The floor of a window cleaning robot carries all its other units. Datum: body's middle, glass z=0, mm. Drive places count from disc axes at y=±75; the second drive is turned half round.

- Shell: lobes R68.5, waist ±62, seam z=22.5. Screws: (±55,±38) at z=30.5; ±(−17,131.5) at z=38. Its hollow rope tenon, 11 wide (6.6 inside), y=−132.5 to −141.2, shares 350 N; the rope leaves endwise.
- Disc bearings: Ø37x7 from z=15.5; 29 N thrust, upward.
- Gear pins: Ø4 at (28.5,30.5), (9.7,34.2), from z=15.3.
- Motor: Ø24.4, axis x=42.5, z=28.7, face y=17. Its plate, 24 wide and 1.5 thick, stands on the floor at that face, with 0.3 float each way. Worm bearing: Ø7x3 from y=37.
- Gear cover: gasketed foot z=17; screws per drive (25,−27), (31.5,48), (−27.2,27.6), (−27.2,−24.6) at z=24.
- Tank screws: ±(38,34.3), z=29.7. Spray outlets: (±62,6). Filler: (−62,−19); its plug's flap hangs to z=16, and a finger must get behind it.
- Fan-board screws: (−41,52), (−41,94), z=21.
- Infrared receiver: 5x7 at (55.2,−19), facing the glass.
- Felt seals: Ø72–80 under z=14.
- Pass each pad's air into the cover's duct; let exhaust out.
- Damp; 60,000 yearly.

So many seats must agree in position that one moulding carries them all. ABS suits the damp and takes thread-forming screws. Every boss points up and every port opens up or down, so the tool needs no slides.

The floor is 2 mm thick and the rim 2.2. Each bearing seat is 0.14 mm clear all round, with nine crush ribs that centre the ring above a lip. Three bosses beside it take clamping screws, which carry the pad's thrust. The gear pins stand loose in blind seats, and the gear cover's own blind seats shut them in from above.

Ribs cradle each motor from below, and half a seat with two lips holds the worm's bearing along its axis. Under each output gear a hood turns the rising air into the duct; steel from below forms it. Fourteen slots in one lobe let exhaust out.

Hollow towers bring the shell screws up from below. A ramp inside the rope tenon turns the rope outward, above the cloth.

The part in FreeCAD (millimetres):

```python
"""Chassis."""

import math
import FreeCAD as App
import Part
from FreeCAD import Vector


def place(x, y, angle=0):
    """A place in the plan, turned about z."""
    return App.Placement(Vector(x, y, 0), App.Rotation(Vector(0, 0, 1), angle))


DRAFT = 1
WALL = 2.2  # shell and chassis rim
THIN = 1.8  # covers and housings
PLAY = 0.15  # between mouldings, a side
PILOT, CLEAR, BOSS, HEAD_ROOM = 2.3, 3.2, 5.8, 6.2
SMALL_PILOT = 1.75
SMALL_BOSS = 4.6
LOBE_Y = 75
LOBE_R = 68.5
WAIST = 62  # half the width
BELLY = 14
FLOOR = 16
SEAM = 22.5
LIP_H, LIP_T = 2, 1  # the chassis's lip inside the shell
GRILLE_X, GRILLE_W, GRILLE_H, GRILLE_PITCH, GRILLE_SLOTS = -49.5, 13, 2, 4.2, 14  # beside the gear room under the battery
ROPE_Y, ROPE_D = -137.5, 6
CHUTE_W, CHUTE_BACK, CHUTE_TOP, RAMP_LOW, RAMP_HIGH = 6.6, ROPE_Y + ROPE_D / 2 + 0.2, 28, 19, 27.5  # the rope's way out
TENON_W = CHUTE_W + 2 * WALL
TOWERS = [*[(x, y, 30.5) for y in (38, -38) for x in (55, -55)], (-17, 131.5, 38), (17, -131.5, 38)]
TOWER_D, TOWER_ROOF = 9.4, 2
FELT_R = 36
FELT_W = 4
BEARING_OD = 37
BEARING_W = 7
BEARING_Z = 15.5
BEARING_TOP = BEARING_Z + BEARING_W
OUTER_RING_R = 16.8
CLAMP_R, CLAMP_ANGLES = 21.2, (110, 200, 340)
CLAMPS = [place(0, 0, angle) * place(CLAMP_R, 0) for angle in CLAMP_ANGLES]
CRUSH, CRUSH_RIBS, CRUSH_D = 0.14, 9, 1.2  # both seats stand this far clear, and their ribs this far proud
FINE, COARSE = 0.8, 1  # modules
WHEEL_TEETH, PINION_TEETH, REDUCTION_TEETH, OUTPUT_TEETH = 25, 13, 35, 58
WORM_D, WORM_L, WORM_START = 8, 13.5, 4.5  # pitch diameter, length of the thread, distance from the motor's face
SHOULDER_L = 2
TAIL_OD = 7
TAIL_W = 3
SHOULDER_END = WORM_L + SHOULDER_L
TAIL_AT = WORM_START + SHOULDER_END
CRADLE_W, CRADLE_LIP, CRADLE_BORE, CRADLE_GAP = 6.6, 1.2, 5.6, 1.6
GEAR_LOW = 18.5
END_PLAY = 0.2
PIN_D = 4
PIN_Z = 15.3
PIN_SEAT = 4.08
MOTOR_X, MOTOR_Y, MOTOR_Z = 42.5, 17, 28.7  # middle of the motor's face
WHEEL_AT = Vector(MOTOR_X - (WORM_D + FINE * WHEEL_TEETH) / 2, 30.5, 0)
FIRST_CENTRES = FINE * (PINION_TEETH + REDUCTION_TEETH) / 2
SECOND_CENTRES = COARSE * (PINION_TEETH + OUTPUT_TEETH) / 2
REDUCTION_AT = App.Rotation(
    Vector(0, 0, 1),
    math.degrees(math.acos((SECOND_CENTRES**2 + WHEEL_AT.Length**2 - FIRST_CENTRES**2) / (2 * SECOND_CENTRES * WHEEL_AT.Length))),
).multVec(WHEEL_AT * (SECOND_CENTRES / WHEEL_AT.Length))
DRIVES = [place(0, LOBE_Y), place(0, -LOBE_Y, 180)]
CAN_D = 24.4
CAN_L = 30.8
PLATE_T = 1.5
PLATE_FLOAT = 0.3
SADDLE_T = 1.6
SADDLES_Y = (MOTOR_Y - PLATE_FLOAT - SADDLE_T / 2, MOTOR_Y - 23)
COVER_FOOT = 17
DUCT_TOP = 24.3
DUCT_Y = 42.4
COVER_HALF = [(18, -42, 6), (36, -24, 6), (57.2, -24, 4), (57.2, 23, 8), (51, 38, 5), (45.5, 44.4, 5), (33.5, 53.5, 6), (-11, 52, 14), (-33, 30, 6), (-33, -27, 6), (-18, -42, 6)]
COVER_SCREWS, COVER_POST_Z = [(25, -27), (31.5, 48), (-27.2, 27.6), (-27.2, -24.6)], 24
FLANGE_W = 1.8
GASKET_SINK = 0.4
STEP_Y = DUCT_Y + THIN - LOBE_Y  # inner face of the wall between gear room and duct
HOOD_W, HOOD_BACK, SILL_L = 31, -14.3, 9  # the air's port in the chassis, under the output gear
TANK_RIM = 31.5
TANK_SCREWS, EAR_T = [(38, 34.3), (-38, -34.3)], 1.8
SPRAY_Y = 6
SPRAY_Z = 25.2
GUARD_SCREW_Y = 13
SNOUT_W = 14
SNOUT_H = 10.4
SNOUT_DROP = 2
FILLER_Y = -19
FILLER_W = 17
SCOOP_W, SCOOP_X = 14, 57.2  # room for a finger behind the flap
FAN_BOARD_AT, FAN_BOARD_Z, FAN_BOARD_W, FAN_BOARD_L = (-48.5, 73), 21, 24, 50
FAN_BOARD_SCREWS = [(7.5, 21), (7.5, -21)]
RECEIVER_AT = (55.2, -19)
RECEIVER_W = 5
RECEIVER_L = 7
RECEIVER_LENS = 4


def each(places, *shapes):
    """Copies of the shapes at every place."""
    return [shape.transformed(p.toMatrix()) for p in places for shape in shapes]


def polygon(points, grow=0):
    """A wire around counterclockwise points (a, b, radius) with round corners, offset outward by grow."""
    arcs = []
    for i, (a, b, radius) in enumerate(points):
        corner = Vector(a, b, 0)
        before = Vector(points[i - 1][0], points[i - 1][1], 0) - corner
        after = Vector(points[(i + 1) % len(points)][0], points[(i + 1) % len(points)][1], 0) - corner
        before.normalize()
        after.normalize()
        half = before.getAngle(after) / 2
        inward = before + after
        inward.normalize()
        centre = corner + inward * (radius / math.sin(half))
        reach = radius + grow if after.cross(before).z > 0 else radius - grow
        start, end = (centre + (corner + side * (radius / math.tan(half)) - centre) * (reach / radius) for side in (before, after))
        arcs.append((start, centre - inward * reach, end))
    edges = []
    for i, arc in enumerate(arcs):
        edges.append(Part.LineSegment(arcs[i - 1][2], arc[0]).toShape())
        edges.append(Part.Arc(*arc).toShape())
    return Part.Wire(edges)


def rounded(width, height, corner=0, at=(0, 0)):
    """A rectangle, as a function of its inset."""
    signs = ((-1, -1), (1, -1), (1, 1), (-1, 1))

    def outline(inset=0):
        if corner:
            return polygon([(at[0] + s * width / 2, at[1] + t * height / 2, corner) for s, t in signs], -inset)
        points = [Vector(at[0] + s * (width / 2 - inset), at[1] + t * (height / 2 - inset), 0) for s, t in signs]
        return Part.makePolygon(points + points[:1])

    return outline


def slot(width, height):
    x, r = (width - height) / 2, height / 2
    return Part.Wire([
        Part.LineSegment(Vector(-x, -r, 0), Vector(x, -r, 0)).toShape(),
        Part.Arc(Vector(x, -r, 0), Vector(x + r, 0, 0), Vector(x, r, 0)).toShape(),
        Part.LineSegment(Vector(x, r, 0), Vector(-x, r, 0)).toShape(),
        Part.Arc(Vector(-x, r, 0), Vector(-x - r, 0, 0), Vector(-x, -r, 0)).toShape(),
    ])


def lean(height, angle=DRAFT):
    return abs(height) * math.tan(math.radians(angle))


def drafted(outline, root, tip, angle=DRAFT):
    """A prism that has the outline at height root and narrows toward height tip."""
    wide = outline(0)
    narrow = outline(lean(tip - root, angle))
    wide.translate(Vector(0, 0, root))
    narrow.translate(Vector(0, 0, tip))
    return Part.makeLoft([wide, narrow], True, True)


def post(d, root, tip, angle=DRAFT):
    """A boss, or a cored hole, of diameter d at its tip."""
    wide = d / 2 + lean(tip - root, angle)
    if tip > root:
        return Part.makeCone(wide, d / 2, tip - root, Vector(0, 0, root))
    return Part.makeCone(d / 2, wide, root - tip, Vector(0, 0, tip))


def rod(d, start, end):
    return Part.makeCylinder(d / 2, abs(end - start), Vector(0, 0, min(start, end)))


def bore(d, mouth, end, lead_in=0):
    """A straight hole, with a chamfer at its mouth."""
    hole = rod(d, mouth, end)
    if lead_in:
        hole = hole.fuse(post(d, mouth, mouth + (lead_in if end > mouth else -lead_in), 45))
    return hole


def pilot(d, mouth, end):
    """The cored hole of a thread-forming screw: d halfway down, with a lead-in."""
    step = lean(end - mouth, 0.6)
    hole = post(d - step, mouth, end, 0.6)
    return hole.fuse(post(d + step - 0.1, mouth, mouth + (0.3 if end > mouth else -0.3), 45))


def crush_ribs(radius, root, tip):
    """Ribs with their middles on the radius, each with a lead-in at its tip."""
    neck = tip + (0.8 if root > tip else -0.8)
    rib = rod(CRUSH_D, root, neck).fuse(post(CRUSH_D - 2 * lean(0.8, 25), neck, tip, 25))
    return each([place(0, 0, 20 + i * 360 / CRUSH_RIBS) * place(radius, 0) for i in range(CRUSH_RIBS)], rib)


def slab(width, length, start, end):
    return Part.makeBox(width, length, end - start, Vector(-width / 2, -length / 2, start))


def on_both(*points):
    """The same places in both drives."""
    return [drive * place(p[0], p[1]) for drive in DRIVES for p in points]


def waisted(inset=0):
    """The figure-eight outline: two lobes and the hollow arcs between them."""
    hollow = (LOBE_Y**2 + WAIST**2 - LOBE_R**2) / (2 * (LOBE_R - WAIST))
    share = (LOBE_R - inset) / (LOBE_R + hollow)
    x, y = (WAIST + hollow) * share, LOBE_Y * (1 - share)
    edges = []
    for s in (1, -1):
        edges.append(Part.Arc(Vector(s * x, s * y, 0), Vector(0, s * (LOBE_Y + LOBE_R - inset), 0), Vector(-s * x, s * y, 0)).toShape())
        edges.append(Part.Arc(Vector(-s * x, s * y, 0), Vector(-s * (WAIST - inset), 0, 0), Vector(-s * x, -s * y, 0)).toShape())
    return Part.Wire(edges)


def rope_chute():
    """The room inside the shell's rope tenon, open toward the end; above the seam the ramp is trimmed to it."""
    return drafted(rounded(CHUTE_W, 20, at=(0, CHUTE_BACK - 10)), SEAM - 1, CHUTE_TOP)


def side_gaps():
    """Where the spray heads and the filler pass the side wall: x, y, width, lower edge."""
    heads = [(x, SPRAY_Y, SNOUT_W, SPRAY_Z - SNOUT_DROP - SNOUT_H / 2) for x in (WAIST, -WAIST)]
    return [*heads, (-WAIST, FILLER_Y, FILLER_W, SEAM)]


def cover_outline(grow=0):
    """The gear room of both drives and the duct between them."""
    half = [(x, y + LOBE_Y, r) for x, y, r in COVER_HALF]
    return polygon(half + [(-x, -y, r) for x, y, r in half], grow)


def gasket_outline(grow=0):
    return Part.Face(cover_outline(FLANGE_W + grow)).cut(Part.Face(cover_outline(-THIN - grow)))


def motor_rod(d, start, end):
    """A rod on the motor's axis, measured from the motor's face."""
    return Part.makeCylinder(d / 2, end - start, Vector(MOTOR_X, MOTOR_Y + start, MOTOR_Z), Vector(0, 1, 0))


def saddles(root, tip):
    """Two ribs that cradle the motor's can, from below or from above."""
    can = motor_rod(CAN_D, -CAN_L, 1)
    return [drafted(rounded(CAN_D - 4, SADDLE_T, at=(MOTOR_X, y)), root, tip, 0.6).cut(can) for y in SADDLES_Y]


def cradle(root, tip):
    """One half of the seat of the worm's bearing, with a lip at each end for its thrust."""
    middle = Vector(MOTOR_X, MOTOR_Y + TAIL_AT + TAIL_W / 2, (root + tip) / 2)
    seat = drafted(rounded(CRADLE_W, TAIL_W + 2 * CRADLE_LIP + 0.3, at=(middle.x, middle.y)), root, tip, 0.6)
    corners = []
    for e in seat.Edges:
        off = e.CenterOfMass - middle
        if abs(off.z) < 1 and off.x * off.y > 0:
            corners.append(e)
    seat = seat.makeFillet(1.2, corners)
    seat = seat.cut(motor_rod(TAIL_OD, TAIL_AT - 0.03, TAIL_AT + TAIL_W + 0.03))
    return seat.cut(motor_rod(CRADLE_BORE, TAIL_AT - 2 * CRADLE_LIP, TAIL_AT + TAIL_W + 2 * CRADLE_LIP))


def air_hood():
    """Under each output gear the air comes up through the floor, and this hood turns it into the duct."""
    front, back = STEP_Y + PLAY, HOOD_BACK + THIN
    hood = drafted(rounded(HOOD_W + 2 * THIN, back - front, at=(0, (back + front) / 2)), FLOOR - 1, DUCT_TOP)
    hood = hood.cut(rod(BEARING_OD + 1.2, FLOOR - 1, DUCT_TOP))
    # sills under the cover's partition
    sills = [drafted(rounded(SILL_L, THIN + 0.5, at=(s * (HOOD_W + SILL_L) / 2, front + 0.2 - THIN / 2)), FLOOR - 1, COVER_FOOT - PLAY) for s in (1, -1)]
    return hood.fuse(sills).removeSplitter()


def air_port():
    front = STEP_Y - PLAY
    port = drafted(rounded(HOOD_W, HOOD_BACK - front, at=(0, (HOOD_BACK + front) / 2)), BELLY, DUCT_TOP - THIN)
    return port.cut(post(BEARING_OD + 2 * THIN, DUCT_TOP, BELLY, 0.6))


def rope_ramp(inset=0):
    """Turns the rope's end outward, well above the cloth."""
    back, end = CHUTE_BACK - PLAY, -LOBE_Y - LOBE_R
    ramp = drafted(rounded(CHUTE_W - 2 * PLAY - 2 * inset, back - end - 4 * inset, at=(0, (back + end) / 2 + inset)), BELLY if inset else FLOOR - 1, RAMP_HIGH + 1)
    slope = App.Placement(Vector(0, end, RAMP_LOW), App.Rotation(Vector(1, 0, 0), math.degrees(math.atan2(RAMP_HIGH - RAMP_LOW, back - end))))
    return ramp.cut(slab(20, 60, -inset, 30).transformed(slope.toMatrix()))


def rim_notch():
    """The rim is cut down to the foot of the rope's ramp."""
    return drafted(rounded(CHUTE_W, 8, at=(0, -LOBE_Y - LOBE_R)), SEAM + LIP_H, RAMP_LOW)


def finger_scoop(grow=0):
    return drafted(rounded(12, SCOOP_W + 2 * grow, 2 + grow, (-SCOOP_X - 6 + grow, FILLER_Y)), FLOOR - 1 if grow else BELLY, SEAM)


def tray_form(inset=0):
    bottom = BELLY + inset * (FLOOR - BELLY) / WALL
    form = drafted(lambda more: waisted(inset + more), SEAM, bottom, 2)
    return form.makeFillet(3 - inset, [e for e in form.Edges if e.CenterOfMass.z < bottom + 0.1])


def make_chassis():
    root = FLOOR - 1
    chassis = tray_form().fuse(drafted(lambda more: waisted(WALL - LIP_T + more), SEAM, SEAM + LIP_H)).removeSplitter()
    chassis = chassis.cut(tray_form(WALL))
    chassis = chassis.cut(Part.Face(waisted(WALL)).extrude(Vector(0, 0, LIP_H)).translated(Vector(0, 0, SEAM)))
    gaps = []
    for x, y, width, low in side_gaps():
        gaps.append(drafted(rounded(9, width + 3 * PLAY, at=(x, y)), SEAM + LIP_H, max(low - PLAY, FLOOR) if low < SEAM else SEAM))
    chassis = chassis.cut(gaps)
    # a driver reaches the guards' screws
    guards = [place(x, SPRAY_Y + y) for x in (WAIST, -WAIST) for y in (GUARD_SCREW_Y, -GUARD_SCREW_Y)]
    chassis = chassis.cut(each(guards, slab(9, 5, SEAM, SEAM + LIP_H)))
    chassis = chassis.cut(gasket_outline(PLAY).extrude(Vector(0, 0, GASKET_SINK)).translated(Vector(0, 0, FLOOR - GASKET_SINK)))

    # most of the exhaust leaves here, in the lobe that has no boards
    grille = Part.Face(slot(GRILLE_W, GRILLE_H)).extrude(Vector(0, 0, FLOOR - BELLY)).translated(Vector(0, 0, BELLY))
    chassis = chassis.cut(each([DRIVES[1] * place(GRILLE_X, GRILLE_PITCH * (i - (GRILLE_SLOTS - 1) / 2)) for i in range(GRILLE_SLOTS)], grille))

    # bearing seats, with the groove for the felt under them
    chassis = chassis.fuse(each(DRIVES, post(BEARING_OD + 2 * THIN - 0.2, root, BEARING_TOP, 0.6), air_hood())).removeSplitter()
    chassis = chassis.cut(each(DRIVES, air_port()))
    clamps = [drive * clamp for drive in DRIVES for clamp in CLAMPS]
    chassis = chassis.fuse(each(clamps, post(BOSS, root, BEARING_TOP))).removeSplitter()
    chassis = chassis.cut(each(clamps, pilot(PILOT, BEARING_TOP, root + 0.2)))
    chassis = chassis.cut(each(DRIVES, post(BEARING_OD + 2 * CRUSH, BEARING_TOP, BEARING_Z, 0.55)))
    chassis = chassis.cut(each(DRIVES, post(BEARING_OD + 2 * CRUSH, BEARING_TOP, BEARING_TOP - 0.4, 45)))
    chassis = chassis.fuse(each(DRIVES, *crush_ribs((BEARING_OD + CRUSH_D) / 2 - CRUSH, BEARING_Z, BEARING_TOP - 0.5))).removeSplitter()
    chassis = chassis.cut(each(DRIVES, bore(2 * OUTER_RING_R, BEARING_Z, BELLY)))
    rings = [rod(2 * (r + 1.2), BELLY, BELLY - 1).cut(rod(2 * r, BELLY, BELLY - 1)) for r in (FELT_R - PLAY - 1.2, FELT_R + FELT_W + PLAY)]
    chassis = chassis.fuse(each(DRIVES, *rings)).removeSplitter()

    # gear pins and motor cradles
    pins = on_both(WHEEL_AT, REDUCTION_AT)
    chassis = chassis.fuse(each(pins, post(PIN_D + 3.4, root, GEAR_LOW - END_PLAY))).removeSplitter()
    chassis = chassis.cut(each(pins, bore(PIN_SEAT, GEAR_LOW - END_PLAY, PIN_Z, 0.3)))
    chassis = chassis.fuse(each(DRIVES, *saddles(root, MOTOR_Z - 5.5), cradle(root, MOTOR_Z - CRADLE_GAP))).removeSplitter()
    # cored from above, through the seat
    chassis = chassis.cut(each(on_both((MOTOR_X, MOTOR_Y + TAIL_AT + TAIL_W / 2)), post(2, MOTOR_Z, FLOOR, 0.6)))
    # the motor plate drops in behind these
    stops = [drafted(rounded(SADDLE_T, 4, at=(x, MOTOR_Y + PLATE_T + PLATE_FLOAT + 2)), root, MOTOR_Z - 7, 0.6) for x in (MOTOR_X - 8, MOTOR_X + 8)]
    chassis = chassis.fuse(each(DRIVES, *stops)).removeSplitter()

    # posts for cover, tank and fan board
    cover_screws = on_both(*COVER_SCREWS)
    chassis = chassis.fuse(each(cover_screws, post(BOSS, root, COVER_POST_Z, 0.6))).removeSplitter()
    chassis = chassis.cut(each(cover_screws, pilot(PILOT, COVER_POST_Z, root + 0.5)))
    tank_screws = [place(*p) for p in TANK_SCREWS]
    chassis = chassis.fuse(each(tank_screws, post(BOSS, root, TANK_RIM - EAR_T, 0.6))).removeSplitter()
    chassis = chassis.cut(each(tank_screws, pilot(PILOT, TANK_RIM - EAR_T, FLOOR + 1)))
    fan_board = place(*FAN_BOARD_AT)
    fan_screws = [fan_board * place(*p) for p in FAN_BOARD_SCREWS]
    chassis = chassis.fuse(each(fan_screws, post(SMALL_BOSS, root, FAN_BOARD_Z))).removeSplitter()
    chassis = chassis.cut(each(fan_screws, pilot(SMALL_PILOT, FAN_BOARD_Z, root + 0.3)))
    chassis = chassis.fuse(each([fan_board], drafted(rounded(1.4, FAN_BOARD_L / 2, at=(1.5 - FAN_BOARD_W / 2, 0)), root, FAN_BOARD_Z))).removeSplitter()

    # towers of the shell screws
    for x, y, z in TOWERS:
        tower = [place(x, y)]
        chassis = chassis.fuse(each(tower, post(TOWER_D, root, z, 0.6))).removeSplitter()
        chassis = chassis.cut(each(tower, post(HEAD_ROOM, BELLY, z - TOWER_ROOF, 0.6)))
        chassis = chassis.cut(each(tower, bore(CLEAR, z, z - TOWER_ROOF)))

    # the rope's ramp, the scoop under the fill plug and the pocket of the infrared receiver
    chassis = chassis.cut(rim_notch())
    # the lip makes way for the shell's tenon
    chassis = chassis.cut(each([place(0, -LOBE_Y - LOBE_R)], slab(TENON_W + 2 * PLAY, 8, SEAM, SEAM + LIP_H)))
    ramp = rope_ramp().common(tray_form(PLAY).fuse(rope_chute()))
    scoop = finger_scoop(THIN).common(tray_form(WALL / 2))
    chassis = chassis.fuse([ramp, scoop]).removeSplitter()
    chassis = chassis.cut([rope_ramp(1.5), finger_scoop()])
    receiver = [place(*RECEIVER_AT)]
    chassis = chassis.fuse(each(receiver, drafted(rounded(RECEIVER_W + 2.8, RECEIVER_L + 2.8, 1), root, FLOOR + 2))).removeSplitter()
    chassis = chassis.cut(each(receiver, drafted(rounded(RECEIVER_W + 2 * PLAY, RECEIVER_L + 2 * PLAY), FLOOR + 2, FLOOR)))
    chassis = chassis.cut(each(receiver, post(RECEIVER_LENS + 2 * PLAY, BELLY, FLOOR, 25)))
    return chassis.removeSplitter()


result = make_chassis()
Part.show(result)
```
